A folding machine's apron swings on a hinge at each end, and a hydraulic cylinder turns it through a crank plate. The crank stands outboard of the hinge, and this part joins it to the apron's inner hinge ear.

- The gap between the inner ear's outer face and the crank's inner face is 40 mm.
- From the hinge axis, both plates offer a welding face from 38 mm in front to 2 mm behind, down to 130 mm below.
- An outer hinge ear, 12 mm thick, ends 85 mm below the axis and has to be carried too, 22 to 34 mm outboard of the inner ear.
- A fixed hinge plate lies between the ears; keep the space above 85 mm below the axis free.
- The cylinder pushes 19.6 kN on a crank of 83.5 mm, and may stall there.

200 a year.

At stall, the crank twists this piece with 19.6 kN × 83.5 mm = 1,640 N m. A solid block is the simplest answer in such a short gap. A section 45 mm high and 40 deep sees about 106 MPa of torsional shear, roughly half of what S355 bears before it yields.

The 40 mm depth matches the ears' welding faces. The 45 mm height fills the space from 85 to 130 mm below the axis, so the outer ear stands on the block's top and the fixed hinge plate stays clear above it. The length is the gap itself, 40 mm.

It is sawn from flat bar and bevelled at both ends, and its faces are left as cut. The ears and the crank are bored after welding, so no face here needs to be accurate.

A plain block couldn't be welded soundly all round. Both plates end flush with it in front, and so do the ear behind and the crank below, which would leave two of the four edges at each end without a corner for a fillet. All four edges of both ends therefore have bevels of 8 mm at 45°, to be filled flush with weld, so that no bead stands in the space above the block. At stall, this ring of weld sees a mean shear of 1,640 N m / (2 × 37 mm × 32 mm × 8 mm) = 87 MPa, less than half of what S355 bears. The crank must be welded on before the outer ear, which will stand only 6 mm from it and bar the way to its upper edge. The bevel there reaches 2 mm under the outer ear, so its weld is ground flush before that ear is set.

The part in OpenSCAD (millimetres):

```openscad
// Hinge bridge. z = 0 is the inner ear's outer face; z points to the crank, x up.
// The origin lies 107.5 below the hinge axis and 18.3 in front of it.

$fn = 96;

STAND_X = 1615;
STAND_W = 50;
STAND_OUT = STAND_X + STAND_W / 2;
HINGE_PLAY = 1;
SPACER_T = 10;
HEAD_IN = STAND_OUT + SPACER_T;
INNER_EAR_T = 15;
EARS_IN = HEAD_IN - HINGE_PLAY - INNER_EAR_T;
BRIDGE_H = 45;
BRIDGE_T = 40;
FOLD_X = 1699;  // the cranks and their cylinders
LUG_T = 20;
BRIDGE_L = FOLD_X - LUG_T / 2 - EARS_IN - INNER_EAR_T;
BEVEL = 8;  // at 45 degrees round both ends, to be filled flush with weld

hull() {
    linear_extrude(BRIDGE_L)
        square([BRIDGE_H - 2 * BEVEL, BRIDGE_T - 2 * BEVEL], center = true);
    translate([0, 0, BEVEL])
        linear_extrude(BRIDGE_L - 2 * BEVEL)
            square([BRIDGE_H, BRIDGE_T], center = true);
}
```
